In each ball screw axis of a coating machine, a pair of thrust bearings sits in a bored housing. Something must keep their outer rings in the bore.

Requirements, measured from the screw's axis, sideways and up:
- The outer ring is 15 mm across, its flat face begins at 12.6 mm, and it stands 0.4 mm proud of the housing, 0.11 mm at the least.
- A collar of 8.6 mm turns in the middle.
- The housing has M3 threads at (±9, 5) and (±9.5, -6.5). The lower pair also takes the studs of two rubber end stops, which sit on this piece.
- It must fit the narrowest axis: a channel 26 mm wide, with its floor 10 mm below the axis.
- Thickness shortens the overtravel.
- Thrust up to 1130 N towards this piece.
- Grease and some alcohol vapour.
- Three axes to a machine, 300 pieces a year.

A flat plate does the job, laser-cut from 2 mm stainless 304, which needs no coating that could flake into the bearings.

The 12.5 mm bore just covers the start of the ring's flat face. It therefore presses on the outer ring over its full 1.2 mm width, and clears the turning collar by 1.95 mm all round. The face has no step: because the rings stand proud, the plate always bears on them and never on the housing first.

At 25.5 x 19.5 mm it drops into the narrowest channel with 0.25 mm at each side and below, so one piece serves all three axes. Four 3.4 mm holes match the threads. The two upper screws alone wouldn't do: both lie 5 mm above the axis, so 1130 N would tip the plate and let the rings out at the bottom. Nor do the end stops clamp it by themselves, for their studs pull on the plate through rubber, which gives way. So each stud carries a low steel M3 nut, 1.8 mm thick, tightened on the plate under the end stop with a thin spanner before the housing goes into the channel. At 5.5 mm across flats the nut stays within the plate's outline, so it fits the narrowest channel too. The end stops' designer is asked for studs 8 mm long on these two, which leaves 3.8 mm in the housing. All four threads then hold, and 1130 N comes to about 319 N for each upper M3 and 246 N for each lower one. The lower holes keep 1.55 mm of metal to the edge. At 2 mm the plate takes little from the overtravel; the nuts take 1.8 mm more.

CAD program (build123d, mm):

```python
"""Bearing retainer."""

from build123d import *

CLEAR = {3: 3.4, 4: 4.5, 5: 5.5, 6: 6.6}
SHOULDER_D = 12.5
RETAINER = (25.5, 19.5)
RETAINER_T = 2
RETAINER_SCREW = (9, 5)
BUMPER_AT = (9.5, -6.5)  # a steel nut on each end stop's stud clamps the plate here
X, Y, Z, O = Vector(1, 0, 0), Vector(0, 1, 0), Vector(0, 0, 1), (0, 0, 0)
CUT = Mode.SUBTRACT
STANDING = (Align.CENTER, Align.CENTER, Align.MIN)


def at(point, z=Z, x=None):
    return Location(Plane(origin=point, z_dir=z, x_dir=x))


def about(size, middle=0):
    return middle - size / 2, middle + size / 2


def oblong(us, vs, r=0):
    return [(us[0], vs[0], r), (us[1], vs[0], r), (us[1], vs[1], r), (us[0], vs[1], r)]


def outline(plane, points):
    """A sketch through (u, v) or (u, v, corner radius)."""
    with BuildSketch(plane) as sketch:
        with BuildLine():
            Polyline(*[p[:2] for p in points], close=True)
        make_face()
        for p in points:
            if len(p) > 2 and p[2]:
                fillet(sketch.vertices().sort_by_distance((p[0], p[1], 0))[0], p[2])
    return sketch.sketch


def prism(axis, points, span, mode=Mode.ADD):
    """An outline in (y, z), (x, z) or (x, y), extruded over a span of X, Y or Z."""
    plane, way = {"X": (Plane.YZ.offset(span[0]), X), "Y": (Plane.XZ.offset(-span[0]), Y), "Z": (Plane.XY.offset(span[0]), Z)}[axis]
    extrude(outline(plane, points), amount=span[1] - span[0], dir=way, mode=mode)


def rod(d, points, way, length, mode=Mode.ADD):
    with Locations(*[at(p, way) for p in points]):
        Cylinder(d / 2, length, align=STANDING, mode=mode)


def drill(d, points, way, depth):
    rod(d, points, way, depth, CUT)


def on_x(x, points):
    return [(x, *p) for p in points]


def pair(p):
    return [(-p[0], p[1]), p]


with BuildPart() as plate:
    prism("X", oblong(about(RETAINER[0]), about(RETAINER[1]), 2), (0, RETAINER_T))
    drill(SHOULDER_D, [O], X, RETAINER_T)
    drill(CLEAR[3], on_x(0, pair(RETAINER_SCREW) + pair(BUMPER_AT)), X, RETAINER_T)

result = plate.part
```
